Members of a model club refill their car's oil dampers by hand, and this piece holds each damper's lid down on its O-ring. Below the damper's upper pivot axis, the lid has an 8 mm neck and a 10.8 mm flange whose top is at 6.5 mm; the cylinder carries an M12 x 1 outside thread from 8.5 to 12.4 mm and a shoulder of 13.5 mm diameter at 14 mm. A spring and a bracket stand close by, so nothing may exceed 22 mm in diameter, and the joint has to resist about 30 N, vibration and pond water. Four are needed a year.

The cap must set the O-ring's squeeze the same way after every refill. So it screws down until its lower edge meets the cylinder's shoulder, and its lip then stands exactly at the flange's top. The user's grip doesn't change the gap.

I turn it from 6061, for a durable fine thread, and anodise it against water. The lip is 1 mm thick with an 8.3 mm hole, which clears the neck and covers the flange. An 11 mm recess behind it takes the flange.

The outside is 16.5 mm, well within the room. Sixteen flutes of 1 mm radius, milled over the lower 5 mm, give wet fingers a grip. They are 0.55 mm deep and leave 1.7 mm of wall outside the M12 thread. A 1.5 mm chamfer takes the sharp edge off the top.

The model, in build123d:

```python
"""Damper cap."""

from build123d import *

CAP_D, CAP_TOP, CAP_LIP, CAP_END, CAP_THREAD, CAP_FLUTES = 16.5, -5.5, -6.5, -14, 12, 16  # M12 x 1
BODY_TOP = -8.5
ADD, CUT = Mode.ADD, Mode.SUBTRACT
ON_BASE = (Align.CENTER, Align.CENTER, Align.MIN)


def pin(d, start, end, mode=ADD):
    """A cylinder from one point to another."""
    way = Vector(end) - Vector(start)
    with Locations(Plane(start, z_dir=way)):
        Cylinder(d / 2, way.length, align=ON_BASE, mode=mode)


def disc(d, z0, z1, mode=ADD, at=(0, 0)):
    pin(d, (*at, z0), (*at, z1), mode)


def outline(points, plane=Plane.XY):
    with BuildSketch(plane) as sketch:
        with BuildLine():
            Polyline(*points, close=True)
        make_face()
    return sketch.sketch


def turned(profile, mode=ADD):
    """Revolves (radius, z) corners about z."""
    revolve(outline(profile, Plane.XZ), Axis.Z, mode=mode)


DAMPER_CAP = [(0, CAP_TOP), (CAP_D / 2 - 1.5, CAP_TOP), (CAP_D / 2, CAP_TOP - 1.5), (CAP_D / 2, CAP_END), (0, CAP_END)]
CAP_HOLE, FLUTE_D, FLUTE_R, FLUTE_L = 8.3, 2, 8.7, 5

with BuildPart() as cap:
    turned(DAMPER_CAP)
    disc(CAP_THREAD, CAP_END, BODY_TOP + 0.2, CUT)
    disc(CAP_THREAD - 1, CAP_END, CAP_LIP, CUT)
    disc(CAP_HOLE, CAP_END, CAP_TOP, CUT)
    with Locations((0, 0, CAP_END)), PolarLocations(FLUTE_R, CAP_FLUTES):
        Cylinder(FLUTE_D / 2, FLUTE_L, align=ON_BASE, mode=CUT)

result = cap.part
```
